Each landing skid of a 1.4 kg drone rests on two soft pads. The pad grips smooth ground, takes the scraping and can be replaced by the owner.

Datum: z = 0 at the skid's underside, in mm.

- The skid is 7 wide. A dovetail groove runs across it, 10 wide at z = 0 and 11.6 wide at its roof, z = 1.5.
- From the middle of the roof a bead, 1.2 wide, runs along the skid and hangs down to z = 1.
- The pad goes in from the side by hand, and must not work out in use or rattle.
- Load: 3.4 N standing, 7 N in a hard landing, plus scraping in any direction.
- Ground: paths and short grass, 0 to 40 °C.
- It should lift the skid by at least 1.5 mm.
- 400,000 a year.

Grip, wear and a push fit by hand all ask for a rubbery material. TPE can be injection moulded in short cycles, which suits 400,000 a year.

The sole is 16 mm long, 4.5 mm wide and 2 mm thick, with its lower ends rounded to 1 mm so that they don't catch. A hard landing puts 7 N on about 63 mm², or 0.11 MPa, which is little for this material.

The tongue on top follows the skid's dovetail but is 4 % larger, so it is squeezed in the groove and can't rattle. A slot across its top takes the skid's bead: the soft tongue gives way as it slides in, then snaps over the bead and stays centred. At 4.5 mm it is narrower than the skid and stands back from both sides, where a sideways knock would otherwise catch it.

The model, in FreeCAD:

```python
"""Foot. z = 0 under the skid."""

import FreeCAD as App
import Part
from FreeCAD import Vector

FOOT_LONG = 16
FOOT_WIDE = 4.5
FOOT_THICK = 2

DOVETAIL = [(-5, 0), (5, 0), (5.8, 1.5), (-5.8, 1.5)]
FOOT_SQUEEZE = 1.04
FOOT_BEAD = (1.2, 14, 2, 1)  # a bead in the dovetail's roof, over which the foot snaps: width, length, root, tip

foot = Part.makeBox(FOOT_WIDE, FOOT_LONG, FOOT_THICK, Vector(-FOOT_WIDE / 2, -FOOT_LONG / 2, -FOOT_THICK))
lower_ends = [
    e
    for e in foot.Edges
    if abs(e.CenterOfMass.z + FOOT_THICK) < 1e-4 and abs(abs(e.CenterOfMass.y) - FOOT_LONG / 2) < 1e-4
]
foot = foot.makeFillet(1, lower_ends)

points = [Vector(-FOOT_WIDE / 2, FOOT_SQUEEZE * y, FOOT_SQUEEZE * z) for y, z in DOVETAIL]
dovetail = Part.Face(Part.makePolygon(points + points[:1])).extrude(Vector(FOOT_WIDE, 0, 0))
foot = foot.fuse(dovetail).removeSplitter()

wide, long, root, tip = FOOT_BEAD
foot = foot.cut(Part.makeBox(wide, long, root - tip, Vector(-wide / 2, -long / 2, tip)))

result = foot
Part.show(result)
```
